We need 1,200 nuts a year to lock a damper's lower eyelet on its shaft. The shaft has a 9/16-18 thread, and from the eyelet's flat face there are 7.5 mm before the shaft grows thicker; the last 2.5 mm of that is a thread relief. Every millimetre of nut is lost from the damper's stroke. A rubber ring round the shaft rests on the nut's other face. It is tightened to 54 N m with an ordinary spanner and lives in road salt.

A standard 9/16 jam nut is 7.9 mm thick, which is more than the 7.5 mm available, so this one is made. At 5.5 mm it fills the 5 mm of full thread and gives the rest back to the stroke.

A thin nut needs strong threads. The torque clamps with about 54 / (0.2 × 0.0143) = 19 kN, which puts roughly 120 MPa of shear on the engaged thread. I choose 42CrMo4, turned and tapped from hexagon bar and nickel plated against salt.

The hexagon is 22.2 mm across flats, for a 7/8 in spanner. Both faces are bevelled alike, so the nut can go on either way round.

CAD program (CadQuery, mm):

```python
"""Jam nut."""

from math import cos, radians, tan
import cadquery as cq

FOOT_THREAD = 14.29
JAM_AF, JAM_H = 22.2, 5.5


def turned(outline):
    """Revolves an outline about z."""
    points = [(0, outline[0][1]), *((d / 2, z) for d, z in outline), (0, outline[-1][1])]
    return cq.Workplane("XZ").polyline(points).close().revolve(360, (0, 0, 0), (0, 1, 0))


def nut_outline(af, height):
    corners = af / cos(radians(30)) + 0.2
    bevel = (corners - af) / 2 * tan(radians(30))
    return [(af - 0.2, 0), (corners, bevel), (corners, height - bevel), (af - 0.2, height)]


af = JAM_AF
height = JAM_H
thread = FOOT_THREAD

result = (
    cq.Workplane("XY")
    .polygon(6, af / cos(radians(30)))
    .circle(thread / 2)
    .extrude(height)
    .intersect(turned(nut_outline(af, height)))
)
```
